We need a hollow stem that carries a suction cup on a bag-handling machine and passes its vacuum. Take the stem's cup end as datum. The cup screws in there with an M5 male thread 4.5 long under an 8 mm hexagon; its lip stands 21 mm in front, and its own passage is 2.2 mm. A tube elbow with an M5 male thread 4 long goes into the other end. The stem passes through a 10.2 mm hole in a bar 10 mm thick. The bar's middle lies 41 mm from the datum in two places and 33 mm in the third; one design should serve all three. The fitter must be able to set the cup 2 mm forward or back. Suction pulls 27 N along the stem, and a bag may hang 10 N across it at the lip. It is wiped with damp cloths. 180 a year.

An outside thread between the two ends answers both bar positions and the setting: M10 × 1, held by a thin nut on each side of the bar. With 5 mm nuts the farther bar needs thread up to 41 + 5 + 5 + 2 = 53 mm. The stem is 58 long and its full diameter ends at 54.

Both ends are alike, so it can't be fitted the wrong way round. Each has an M5 port 6 deep, longer than either male thread. The ends are turned down to 8 mm, below the thread's root, so a nut starts easily. The 4.2 mm bore is the M5 tapping size drilled right through, and is wider than the cup's passage.

The bag's 10 N acts 52 mm from the front nut. On the threaded tube that is about 8 MPa, so strength doesn't decide. I choose 303 because it turns and threads well and stands damp wiping once passivated.

CAD program (build123d, mm):

```python
"""Cup stem. M10 x 1 outside for two lock nuts, an M5 port in each end."""

from build123d import *

PITCH = {2.5: 0.45, 3: 0.5, 4: 0.7, 5: 0.8, 6: 1, 10: 1.5}  # ISO 261 coarse
LEAD_IN = 0.4
STEM_L = 58
STEM_D = 10
STEM_END_D = 8
STEM_END_L = 4
PORT = 5
PORT_L = 4


def outline(points, radius=0):
    with BuildSketch() as shape:
        with BuildLine():
            Polyline(*points, close=True)
        make_face()
        if radius:
            fillet(shape.vertices(), radius)
    return shape.sketch


def turned(points, mode=Mode.ADD):
    revolve(Plane.XZ * outline(points), axis=Axis.Z, mode=mode)


end, r, bore, cone = STEM_END_D / 2, STEM_D / 2, (PORT - PITCH[PORT]) / 2, (STEM_D - STEM_END_D) / 2
half = [(bore, PORT_L + 2), (PORT / 2, PORT_L + 2), (PORT / 2, 0), (end - LEAD_IN, 0), (end, LEAD_IN), (end, STEM_END_L - cone), (r, STEM_END_L)]
with BuildPart() as stem:
    turned(half + [(x, STEM_L - z) for x, z in reversed(half)])

result = stem.part
```
